- Wipes dust off a sliding guide rod and keeps it oiled, in a cylinder whose air carries no oil.
- The rod is chromed steel, 24.90 mm, and moves 25 mm at up to 500 mm/s.
- It lies in a round recess of 32 mm, on the end of a bronze bush.
- A snap-in ring holds it from above and leaves it 2.5 mm of height.
- Works in dusty air from -10 to 60 °C.
- 10,000 a year, changed by hand when worn.

A lip seal would wipe, but it wouldn't store oil; felt does both, so this is a plain felt ring, soaked before it goes in.

Its hole is 24.5 mm, 0.4 mm under the rod, so it hugs the chrome all round and still lets the rod slide. The outside matches the recess at 32 mm. I make it 3 mm thick for a space of 2.5 mm: the holder squeezes it by a sixth, which keeps it from turning or moving with the rod and takes up some wear.

Felt can't hold fine tolerances, and nothing here asks for them. A steel-rule die cuts hole and outline from strip in one stroke, which keeps the two concentric.

The part in FreeCAD (millimetres):

```python
"""Felt. Oiled."""

import FreeCAD as App
import Part
from FreeCAD import Vector

FELT_SEAT_D = 32
FELT_ID = 24.5
FELT_T = 3

felt = Part.makeCylinder(FELT_SEAT_D / 2, FELT_T)
hole = Part.makeCylinder(FELT_ID / 2, FELT_T + 2, Vector(0, 0, -1))

result = felt.cut(hole)
Part.show(result)
```
